To lock a vise's swivel, this bolt draws the body's flange down on the base with 3.1 kN when a nut above is tightened by hand with 5 N m. Its datum is the underside on which it pulls, 8 mm above the bench, in a 16 mm wide track with a 9 mm slot curving at 35 mm radius; the bolt travels along the slot with the flange, passes a 10 mm notch, and meets the nut's seat at 28.5 mm, where an M8 thread 12 mm deep begins. It must not spin, even if the nut has been taken off and it has dropped on to the bench, and 20,000 a year will live among filings and oil.

Nobody can reach the head once the vise is mounted, so the bolt must hold itself. An 8 mm square neck in the 9 mm slot can turn only a few degrees, yet slides freely along the curve.

The head is 15 mm across, leaving 3 mm of bearing each side of the slot. That is about 50 mm² for 3.1 kN, or 62 MPa on the base.

At 4 mm thick, the head hangs 4 mm above the bench. The neck is 7 mm long, so if the bolt drops those 4 mm, 3 mm of square still stay in the slot.

A length of 37 mm puts 8.5 mm of M8 thread into the nut. The thread's stress area of 36.6 mm² carries 85 MPa.

Head and neck are upset from boron steel wire, 23MnB4. The thread is rolled, and the bolt is hardened to 28 HRC and zinc plated.

The model, in CadQuery:

```python
"""Lock bolt."""

import cadquery as cq

HEAD_EDGE = 2
M8 = 8
M8_PITCH = 1.25
LOCK_BOLT_L, LOCK_THREAD_L, LOCK_HEAD_D, LOCK_HEAD_H, NECK_L = 37, 19, 15, 4, 7


def rolled_shank(d, pitch, length, thread):
    """A shank along +z whose end carries a rolled thread; the rest stays at the pitch diameter."""
    plain = (d - 0.65 * pitch) / 2
    return (
        cq.Workplane("XY")
        .circle(plain)
        .extrude(length - thread)
        .faces(">Z")
        .workplane()
        .circle(d / 2)
        .extrude(thread)
    )


# its square neck runs in the base's slot, which keeps it from turning
bolt = (
    cq.Workplane("XY")
    .circle(LOCK_HEAD_D / 2)
    .extrude(-LOCK_HEAD_H)
    .faces("<Z")
    .edges()
    .fillet(HEAD_EDGE)
    .union(cq.Workplane("XY").rect(M8, M8).extrude(NECK_L))
    .union(rolled_shank(M8, M8_PITCH, LOCK_BOLT_L, LOCK_THREAD_L))
)

result = bolt
```
